Datum: middle of a toy ball, X along its axle, Z up.
- Closes the underside of the still core between two turning wheels, and carries what lies in it.
- Upper housing: a drum of 37 mm radius, 50.8 mm wide, meeting at Z 0. Its four 4.8 mm bosses reach 0.8 mm lower at X ±17, Y ±31.7; 2.2 x 9.5 screws enter from below.
- Drive: 12 mm bearing bosses on the axle at both sides; 4.9 mm round lugs at Y ±30.4, Z -3.1.
- Battery box: four 13 mm barrels along X at Y ±5.35 and ±16.05, Z -19, widening to 13.9 mm at X 23.7. Under them, at Y 0, Z -28, a 6 mm boss for the door's screw runs from X 15.9 to 20.5.
- Ballast: 30 x 28 x 6 mm, underside at Z -31.87, on 5 mm foam.
- Door at X 23.7: 45.6 x 13.5 mm, round-ended, centred at Z -19, with a 6.4 mm tongue down to Z -31.2. It swings in from 25 degrees.
- The wheels' side walls begin at X ±26.5; inside, the wheels are spheres of 41.5 mm radius centred at X ±2.7. A bevel joins the two, from 35.5 mm radius at X ±24.15 to 31.6 mm at X ±26.5.
- Wheel knocks: 60 N.
- 100,000 a year.

The panel is a tray for heavy things that must not rattle, so most of its shape is ribs. It is moulded in ABS with a 1.5 mm wall and parted at Z 0, where it meets the housing.

Two cross ribs at X ±15.3 to ±16.5 do double work: they end the ballast's pocket and cradle the battery box. The foam is squeezed from 5 to about 3.6 mm and holds the ballast up, while two floor ribs stop it after 0.5 mm of drop. Two more ribs end at Z -5.6, just under the drive's lugs.

The screws sit in wells that open outward, so the cavity half forms them without slides. A 1.7 mm floor stays between each head and the housing's boss. Only the door's opening, in the side wall, needs a slide. It has 0.15 mm of play all round, and its sill slopes by 20 degrees to let the door swing in. Two low bumps stand on the outside.

The part in build123d (millimetres):

```python
"""Lower panel."""

import functools
import math
from build123d import *

DRAFT = 0.7
RIM_Z = 2.7
MOTOR_AT = (16.5, -3.1)
LUG_X = 30.4
BEARING_D = 12
CLEAR_D = 2.4
BOSS_D = 4.8
CORE_R, CORE_WALL, DECK_Z = 37, 1.5, 26.5
CORE_HALF_W, SHOULDER_R = 25.4, 40
FACETS = [(CORE_R, 0), (35.2, 12.5), (32.4, 16.2), (31.5, 19.5), (28.6, 24), (26.4, 25.3), (26.2, DECK_Z)]
SKID_ANGLE, SKID_BALL_R, SKID_H = 46, 7, 1
CORE_SCREW_X, CORE_SCREW_Y, WELL_D, WELL_Z, NEST = 17, 31.7, 4.6, -2.5, 0.8
RIB_T = 1.2
STEADY_X = 5
BALLAST = (30, 28, 6)
BALLAST_Z = -31.87
BALLAST_ROOM = 0.5
CELL_PITCH = 10.7
CELL_Z = -19
BAY_X = (-23, 23.7)
BAY_D = 10.8
BAY_WALL = 1.1
BAY_DRAFT = 0.55
DOOR_SCREW_Z = -28
DOOR_BOSS_D = 6.4
SILL_LEAD = 20
DOOR_PLAY = 0.15
BASE = (Align.CENTER, Align.CENTER, Align.MIN)
SLOPE = math.tan(math.radians(DRAFT))
CELL_YS = [CELL_PITCH * (1.5 - k) for k in range(4)]
CORE_SCREWS = [(i * CORE_SCREW_X, j * CORE_SCREW_Y) for i in (1, -1) for j in (1, -1)]


def polar(radius, angle, about=(0, 0)):
    return about[0] + radius * math.cos(math.radians(angle)), about[1] + radius * math.sin(math.radians(angle))


def on_ball(radius, z):
    """(r, z) on a sphere about the middle of a wheel's rim; z runs along the axle, which is X here."""
    return math.sqrt(radius**2 - (z - RIM_Z) ** 2), z


def outline(*corners, plane=Plane.XZ):
    """A closed sketch; a corner with a third number is reached by an arc of that radius, bulging left if positive."""
    with BuildSketch(plane) as sketch:
        with BuildLine():
            for a, b in zip(corners, corners[1:] + corners[:1]):
                if len(b) == 3:
                    RadiusArc(a[:2], b[:2], b[2])
                else:
                    Line(a[:2], b)
        make_face()
    return sketch.sketch


def level(z):
    return Plane.XY.offset(z)


def post(d, z0, z1, at=(0, 0), draft=DRAFT):
    """A round boss or core pin, d across at z0 and drafted toward z1."""
    plane = Plane((*at, z0), z_dir=(0, 0, math.copysign(1, z1 - z0)))
    if not draft:
        return Solid.make_cylinder(d / 2, abs(z1 - z0), plane)
    return Solid.make_cone(d / 2, d / 2 - abs(z1 - z0) * math.tan(math.radians(draft)), abs(z1 - z0), plane)


def drafted(sketch, way, length, angle=DRAFT):
    """The sketch drawn out along way, its walls leaning in by angle."""
    with BuildPart() as body:
        extrude(sketch, length, dir=way)
        walls = [face for face in body.faces() if abs(face.normal_at().dot(Vector(way))) < 0.5]
        draft(walls, Plane(sketch.faces()[0].center(), z_dir=way), angle)
    return body.part


def rib(x0, x1, y0, y1, root, tip):
    """A drafted rib that is x0..x1 by y0..y1 at its tip."""
    top = outline((x0, y0), (x1, y0), (x1, y1), (x0, y1), plane=level(tip))
    return drafted(top, (0, 0, math.copysign(1, root - tip)), abs(root - tip), -DRAFT)


@functools.cache
def core_body(inset):
    """The closed core, inset smaller all round: a faceted drum with ball shoulders and drafted sides."""
    with BuildSketch(Plane.YZ) as section:
        add(outline((CORE_R, 0, -CORE_R), *FACETS[1:], *((-y, z) for y, z in FACETS[::-1]), (0, -CORE_R, -CORE_R), plane=Plane.XY))
        if inset:
            offset(amount=-inset, kind=Kind.INTERSECTION)
    half, radius = CORE_HALF_W - inset * 0.93, SHOULDER_R - inset
    edge = on_ball(radius, CORE_HALF_W - 1.7 - 0.3 * inset)[::-1]
    with BuildPart() as body:
        revolve(outline((0, 0), (0, radius), (RIM_Z, radius), (*edge, radius), (half + 0.3, edge[1] - 1.5 * (half + 0.3 - edge[0])), (half + 0.3, 0)), Axis.X)
        mirror(about=Plane.YZ)
        extrude(section.sketch, CORE_R, both=True, mode=Mode.INTERSECT)
        lean = half - SHOULDER_R * SLOPE
        extrude(outline((half, 0), (lean, SHOULDER_R), (-lean, SHOULDER_R), (-half, 0), (-lean, -SHOULDER_R), (lean, -SHOULDER_R)), SHOULDER_R, both=True, mode=Mode.INTERSECT)
    return body.part


def axle_notch():
    """Seat of the gearbox covers' bearing bosses."""
    return Solid.make_cylinder(BEARING_D / 2 + 0.05, 4 * CORE_R, Plane.YZ.offset(-2 * CORE_R))


def bay_body(x0, x1, radius):
    """Four bores side by side and the slot that joins them, radius wide at x0 and opening toward x1."""
    with BuildSketch(Plane.YZ.offset(x0)) as section:
        with Locations(*((y, CELL_Z) for y in CELL_YS)):
            Circle(radius)
        with Locations((0, CELL_Z)):
            Rectangle(3 * CELL_PITCH, 2 * radius - 3.4)
    return drafted(section.sketch, (1, 0, 0), x1 - x0, -BAY_DRAFT)


MOUTH_R = BAY_D / 2 + BAY_WALL + (BAY_X[1] - BAY_X[0]) * math.tan(math.radians(BAY_DRAFT))
DOOR_TOP = CELL_Z + MOUTH_R - 0.2


def door_section(x, grow):
    with BuildSketch(Plane.YZ.offset(x)) as section:
        with Locations((0, CELL_Z)):
            SlotCenterToCenter(3 * CELL_PITCH, 2 * (DOOR_TOP - CELL_Z + grow))
        with Locations((0, DOOR_SCREW_Z + 1.5)):
            SlotCenterToCenter(3, DOOR_BOSS_D + 2 * grow, rotation=90)
    return section.sketch


def door_opening(length):
    """The opening for the door, its sill sloped to lead the door in."""
    section = door_section(BAY_X[1] - 0.3, DOOR_PLAY)
    with BuildPart() as opening:
        extrude(section, length, dir=(1, 0, 0))
        with BuildPart(mode=Mode.PRIVATE) as lead:
            extrude(door_section(BAY_X[1] + 0.3, DOOR_PLAY - 0.02), 1.6, dir=(1, 0, -math.tan(math.radians(SILL_LEAD))))
        add(lead.part)
    return opening.part


def screw_well(at, grow=0, top=WELL_Z):
    """A notch for a screw's head and its driver, open to the rim."""
    with BuildSketch(level(top)) as section:
        with Locations((at[0], at[1] + math.copysign(4, at[1]))):
            SlotCenterToCenter(8, WELL_D + 2 * grow, rotation=90)
    return drafted(section.sketch, (0, 0, -1), CORE_R + top, -DRAFT)


@functools.cache
def make_lower_panel():
    length, width, thick = BALLAST
    with BuildPart() as within:
        for side in (1, -1):
            # ends of the ballast's pocket, which cradle the battery box
            add(rib(*sorted((side * (length / 2 + 0.3), side * (length / 2 + 0.3 + RIB_T))), -CORE_R, CORE_R, -CORE_R, CELL_Z))
        add(bay_body(*BAY_X, BAY_D / 2 + BAY_WALL + 0.2), mode=Mode.SUBTRACT)
        add(rib(0, BAY_X[1], -DOOR_BOSS_D / 2, DOOR_BOSS_D / 2, CELL_Z, DOOR_SCREW_Z - DOOR_BOSS_D / 2), mode=Mode.SUBTRACT)
        with Locations((0, 0, CELL_Z - BAY_D / 2)):
            Box(2 * CORE_R, 3 * CELL_PITCH, BAY_D, align=BASE, mode=Mode.SUBTRACT)
        for side in (1, -1):
            add(rib(-length / 4, length / 4, *sorted((side * (width / 2 + 0.15), side * (width / 2 + 0.15 + RIB_T))), -CORE_R, BALLAST_Z + thick - 1))
            add(rib(side * length / 3 - RIB_T / 2, side * length / 3 + RIB_T / 2, -CORE_R, CORE_R, -CORE_R, BALLAST_Z - BALLAST_ROOM))
            x = -side * STEADY_X  # carries the drive's lug
            add(rib(x - RIB_T / 2, x + RIB_T / 2, *sorted((side * (LUG_X - 1.5), side * CORE_R)), -CORE_R, MOTOR_AT[1] - BOSS_D / 2 - 0.1))
        add([screw_well(at, RIB_T, 0) for at in CORE_SCREWS])
        add(core_body(CORE_WALL / 2), mode=Mode.INTERSECT)
    with BuildPart() as panel:
        add(core_body(0))
        with Locations(*((0, *polar(CORE_R + SKID_H - SKID_BALL_R, a)) for a in (-SKID_ANGLE, SKID_ANGLE - 180))):
            Sphere(SKID_BALL_R, rotation=(0, 90, 0))
        add(core_body(CORE_WALL), mode=Mode.SUBTRACT)
        split(bisect_by=Plane.XY, keep=Keep.BOTTOM)
        add(within.part)
        add(axle_notch(), mode=Mode.SUBTRACT)
        add(door_opening(3), mode=Mode.SUBTRACT)
        for at in CORE_SCREWS:
            add([screw_well(at), post(CLEAR_D, WELL_Z, 0, at, 0), post(BOSS_D + 0.15, -NEST, 0, at, -5)], mode=Mode.SUBTRACT)
    return panel.part


result = make_lower_panel()
```
